Inside each tail panel of an unmanned aircraft, a long strip closes the gap between the two skins just ahead of the control surfaces; at two panels per aircraft, 48 are needed a year. The skins stand 17 mm apart at the inner end and 9 mm at the outer, 462 mm away, and both are bonded to it. Its rear face lies 8 mm ahead of the hinge line, and a foam core is glued to its front. Two pushrods with clevises 4.3 mm wide cross it 166 and 274 mm from the inner end, 13 mm above the outside of the flat skin, and go in from the other skin's side. At 160 km/h the control surfaces pull on the hinge with about 17 N in all, spread along its length.

The load is small and well spread, so the strip's work is to hold two thin skins apart and give each a straight edge to bond to. I cut it from 3 mm birch plywood: stiff along its length, and wide enough on edge for an epoxy line.

Its height tapers with the panel, from about 17 to 9 mm, and its lower edge leaves 0.1 mm for glue over the 0.5 mm skin. The upper edge is cut square, while the skin over it rises toward the front, so the gap there grows from about 0.2 mm at the rear face to as much as 0.9 mm at the front. A thin epoxy line would not bridge that, so I bond this edge with epoxy thickened with cotton flock, laid on as a bead about 2 mm high, which the skin presses down to fill the wedge. The bead stops 3 mm short of each notch, to keep the pushrods free. A bevel would even out the gap, but it would take a second operation, and the left and right panels could no longer share one strip.

Each pushrod gets a notch 8 mm wide, which leaves almost 2 mm on either side of the clevis. I leave the notches open at the top, so that the rods can be laid in before the second skin goes on. More than 6 mm of wood remains under each notch to keep the strip in one piece. A laser cuts the taper and both notches in one pass, without tooling.

The part in OpenSCAD (millimetres):

```openscad
/*
Tail rear spar.

x runs outward along the strip from the first pushrod, 166 mm from the inner end; z = 0 is the outside of the flat skin.
*/

$fn = 96;

CAMBER = 0.029;
THICKNESS = 0.142;
UNDERSIDE = 0.243;
FLAT = 0.4;
HINGE = 0.72;
SKIN = 0.5;
RIB = 3;
SPIGOT = 12;

// Tail panel
root = 116;
tip = 590;
root_edge = -886;
tip_edge = -1088;
root_chord = 213;
tip_chord = 103;

TAIL_HORN_Y = 288;
TAIL_HORN_PITCH = 108;
HORN_PIN = [3, 13];
REAR_SPAR_X = 8;
ROD_SLOT = 8;
eps = 0.1;

function unit(v) = v / norm(v);

// Height of the upper side over the chord line, at u of the chord, aft of FLAT
function upper(u) =
    5 * THICKNESS * (0.2969 * sqrt(u) - 0.126 * u - 0.3516 * pow(u, 2) + 0.2843 * pow(u, 3) - 0.1015 * pow(u, 4))
    + CAMBER * (1 - pow((u - FLAT) / (1 - FLAT), 2));

// Height of the lower side, which is straight aft of FLAT
bow = 1 / (8 * pow(FLAT, 1.5));
rise = 1 / (2 * sqrt(FLAT)) + 2 * bow * FLAT;
line = -(sqrt(FLAT) + bow * FLAT * FLAT + (1 - FLAT) * rise);
function lower(u) = UNDERSIDE * (line + rise) * (1 - u);

// Leading edge and chord at y
function edge(y) = root_edge + (y - root) / (tip - root) * (tip_edge - root_edge);
function chord(y) = root_chord + (y - root) / (tip - root) * (tip_chord - root_chord);

function lower_point(y, u) = [edge(y) - u * chord(y), y, lower(u) * chord(y)];

// A point so deep under the outside of the upper side
function upper_point(y, u, depth) =
    let (slope = (upper(u + 1e-5) - upper(u)) / 1e-5)
    [edge(y) - u * chord(y), y, upper(u) * chord(y)] - unit([slope, 0, 1]) * depth;

// The part of the chord that lies so far ahead of the hinge line
function ahead(y, distance) = HINGE - distance / chord(y);

// On the hinge line at the first horn: along the hinge, and square to the flat underside
along = unit(lower_point(tip, HINGE) - lower_point(root, HINGE));
at = lower_point(TAIL_HORN_Y, HINGE);
normal = unit(cross(lower_point(TAIL_HORN_Y, FLAT) - at, along));

start = root + SPIGOT + 1;
end = tip - SPIGOT - 2;

// The upper edge is square; thickened epoxy fills the wedge between it and the skin, about 0.2 mm at the rear face and up to 0.9 at the front
tops = [
    for (y = [start, end])
        let (p = upper_point(y, ahead(y, REAR_SPAR_X), SKIN) - at)
        [p * along, p * normal]
];

module rounded_rectangle(width, height, r) {
    offset(r = r)
        square([width - 2 * r, height - 2 * r], center = true);
}

rotate([90, 0, 0])
    linear_extrude(height = RIB, center = true)
        difference() {
            polygon([
                [tops[0][0], SKIN + 0.1],
                [tops[1][0], SKIN + 0.1],
                tops[1],
                tops[0]
            ]);
            for (x = [0, TAIL_HORN_PITCH])
                translate([x, HORN_PIN[1] + 4])
                    rounded_rectangle(ROD_SLOT, 20, 2);
        }
```
